This part keeps the windings of a 230 V motor off the iron core and off the earthed tube that carries it. Heights run forward from the core's rear face.

- Core: 16 mm long, 68 mm outside, 26 mm bore. It has 16 slots from radius 21 to 32 between parallel 3 mm teeth, with corners of 2 mm radius and outer openings 3.6 mm wide.
- Wire is flown in through the openings under tension. The winding's ends stand up to 12.7 mm behind the core and 14.7 mm in front, and must not slip inward.
- Tube behind the core: 28.2 mm across at the core, 28.9 at height −16.5.
- A rear cover seats at −16.5 in a 32 mm socket; a front cap seats at 30.9 with a 29.6 mm spigot. Both are welded on.
- A rotor turns round the core at radius 34.3, and narrows to 34 at height 17.
- Up to 373 V; winding at up to 130 °C in a stall; flame-retardant.
- 200,000 needed each year.

Loose slot liners and end plates would leave joints where wire can touch iron. One moulding straight onto the core has none, and PBT-GF30 V0 stands the heat and the flame requirement.

The slot pins draw out to the front with 0.6 degrees of draft, so the lining is 0.9 mm thick there and 1.1 at the rear. It also covers the inner part of the openings' edges, leaving 1.4 to 1.8 mm for the wire. The outer 1.0 to 1.2 mm of each edge stays bare iron, so the winding machine's guides must cover it while the wire is flown in.

Cheeks 1.2 mm thick cover both ends of the core. They stop at radius 33, which keeps them at least 1.2 mm from the rotor.

A collar rises from each cheek and holds the winding's ends away from the tube, with at least 0.4 mm of air behind it. It is 1.4 mm thick at the core and 1 mm at the tip, for draft. The rear collar ends at −16.5 and the front one at 30.9, so the tips serve as seats for cover and cap.

The part in FreeCAD (millimetres):

```python
"""Slot insulation. Here z starts 25 mm behind the core's rear face, so the brief's height 0 is z = 25."""

import math
import FreeCAD as App
import Part
from FreeCAD import Vector

TUBE_R = 13
STACK_Z = 25
STACK_H = 16
STATOR_R = 34
SLOTS, SLOT_R, TOOTH_W, OPENING_W = 16, (21, 32), 3, 3.6  # four slots a pole and phase keep the field's harmonics from braking the run-up
LINER, LINER_DRAFT, CHEEK_T, CHEEK_R, COLLAR_R = 0.9, 0.6, 1.2, 33, (14.7, 16.1)
HEAD_H = (11.5, 13.5)
SOCKET_Z = 8.5
HOOD_PLAY = 0.2
STACK_TOP = STACK_Z + STACK_H
CHEEKS = STACK_Z - CHEEK_T, STACK_TOP + CHEEK_T
HEADS = CHEEKS[0] - HEAD_H[0], CHEEKS[1] + HEAD_H[1]
HOOD_Z = HEADS[1] + HOOD_PLAY
AXIS = Vector(0, 0, 1)


def section(*corners):
    """A half section through the axis, from corners (r, z)."""
    points = [Vector(r, 0, z) for r, z in corners]
    return Part.Face(Part.makePolygon(points + points[:1]))


def slot_wire(lining, z):
    """A slot between parallel teeth with its opening, along +x, less a lining."""
    blend = 2 - lining
    bottom, top = SLOT_R[0] + lining, SLOT_R[1] - lining
    opening = OPENING_W / 2 - lining
    pitch = math.pi / SLOTS
    across = pitch + math.pi / 2  # square to the tooth's flank

    def polar(r, angle, centre=Vector(0, 0, z)):
        return centre + Vector(r * math.cos(angle), r * math.sin(angle), 0)

    def mirrored(p):
        return Vector(p.x, -p.y, p.z)

    # centres of the corner blends
    low_angle = pitch - math.asin((TOOTH_W / 2 + lining + blend) / (bottom + blend))
    top_angle = pitch - math.asin((TOOTH_W / 2 + lining + blend) / (top - blend))
    low, high = polar(bottom + blend, low_angle), polar(top - blend, top_angle)

    mouth_angle = math.asin(opening / top)
    end = Vector(STATOR_R + 1, opening, z)
    mouth = polar(top, mouth_angle)
    top_corner = polar(top, top_angle)
    flank_top, flank_low = polar(blend, across, high), polar(blend, across, low)
    low_corner = polar(bottom, low_angle)

    # two points make a line, three an arc
    side = [
        (end, mouth),
        (mouth, polar(top, (mouth_angle + top_angle) / 2), top_corner),
        (top_corner, polar(blend, (top_angle + across) / 2, high), flank_top),
        (flank_top, flank_low),
        (flank_low, polar(blend, (across + low_angle + math.pi) / 2, low), low_corner),
    ]
    other_side = [[mirrored(p) for p in reversed(s)] for s in reversed(side)]
    segments = [(mirrored(end), end)] + side
    segments += [(low_corner, Vector(bottom, 0, z), mirrored(low_corner))] + other_side
    return Part.Wire([(Part.LineSegment(*s) if len(s) == 2 else Part.Arc(*s)).toShape() for s in segments])


def around(shape):
    """A copy of the shape for each slot."""
    return [shape.rotated(Vector(), AXIS, (k + 0.5) * 360 / SLOTS) for k in range(SLOTS)]


def make_stator_stack():
    base = Vector(0, 0, STACK_Z)
    stack = Part.makeCylinder(STATOR_R, STACK_H, base).cut(Part.makeCylinder(TUBE_R, STACK_H, base))
    slot = Part.Face(slot_wire(0, STACK_Z)).extrude(Vector(0, 0, STACK_H))
    return stack.cut(around(slot))


def slot_rooms():
    """What the insulation leaves free of the slots, with draft."""
    inset = (CHEEKS[1] - CHEEKS[0]) * math.tan(math.radians(LINER_DRAFT))
    room = Part.makeLoft([slot_wire(LINER, CHEEKS[1]), slot_wire(LINER + inset, CHEEKS[0])], True, True)
    return around(room)


(inner, outer), (rear, front) = COLLAR_R, CHEEKS
insulation = section((inner + 0.18, SOCKET_Z), (outer - 0.18, SOCKET_Z), (outer, rear), (CHEEK_R, rear),
                     (CHEEK_R - 0.25, front), (outer, front), (outer - 0.18, HOOD_Z), (inner + 0.18, HOOD_Z),
                     (inner, STACK_TOP), (inner, STACK_Z)).revolve(Vector(), AXIS, 360)
socket_rim = [e for e in insulation.Edges
              if isinstance(e.Curve, Part.Circle)
              and abs(e.Curve.Radius - (outer - 0.18)) < 1e-4
              and abs(e.Curve.Center.z - SOCKET_Z) < 1e-4]
insulation = insulation.makeFillet(0.3, socket_rim)
insulation = insulation.cut(make_stator_stack())
insulation = insulation.cut(slot_rooms()).removeSplitter()

result = insulation
Part.show(result)
```
